Two of these run lengthwise through the front half of a potato planter's welded frame, one on each side of the seed hopper; 20 a year.

Measure from the rear end, where the rail butts on a steel sleeve. At 640 mm it butts on the front plate. Its middle is 115 mm from the robot's centre line, and its top is level with the 20 mm high frame tubes that join it. The hopper stands above, between posts on the two rails, and reaches 104 mm from the centre line there.

What it carries:
- a hopper post, 20 mm square, at 55 mm: 60 N down
- an elevator post, 20 mm square, at 265 mm: 40 N down
- a cross tube, 20 mm square, on its inner side at 483 mm: 500 N up or down, when the plough's lift stalls

A diagonal brace, 20 mm square, meets its outer side at 385 mm. Plates for the motors and the seed throat are welded on too; ignore their small loads.

Count only the two ends as supports. Soil, dust and dew.

The stalled lift governs. Between the two ends, 500 N at 483 mm gives 500 × 0.483 × 0.157 / 0.64 = 59 N m, and the two posts add about 3 N m.

Square tube of 20 × 20 × 2 has a section modulus of about 725 mm³, so the stress is near 86 MPa. Mild steel S235 carries that with a factor of 2.7, and a stronger grade would buy nothing.

The 20 mm width also suits the neighbours. Posts of the same size stand flush on top with a fillet on each side, and their inner faces lie at 105 mm, just clear of the hopper. The cross tube meets a flat face of its own height.

So the piece is a plain 640 mm length, sawn square at both ends. Everything that joins it is welded on, so the tube has no holes to weaken it or let water in. It is powder coated with the frame.

The model, in OpenSCAD:

```openscad
// Long rail.

$fn = 96;

TUBE = 20;
WALL = 2;
CORNER = 3;
HALF = TUBE / 2;
SECOND_Y = 335;
FRONT_Y = 1025;
SLEEVE_L = 40;
SLEEVE_Y = SECOND_Y + HALF + SLEEVE_L / 2;

length = FRONT_Y - (SLEEVE_Y + SLEEVE_L / 2);

module rounded_square(size, r) {
    offset(r = r)
        square(size - 2 * r, center = true);
}

// A sawn length of square tube along x.
module tube(length) {
    rotate([90, 0, 90])
        linear_extrude(height = length)
            difference() {
                rounded_square(TUBE, CORNER);
                rounded_square(TUBE - 2 * WALL, CORNER - WALL);
            }
}

tube(length);
```
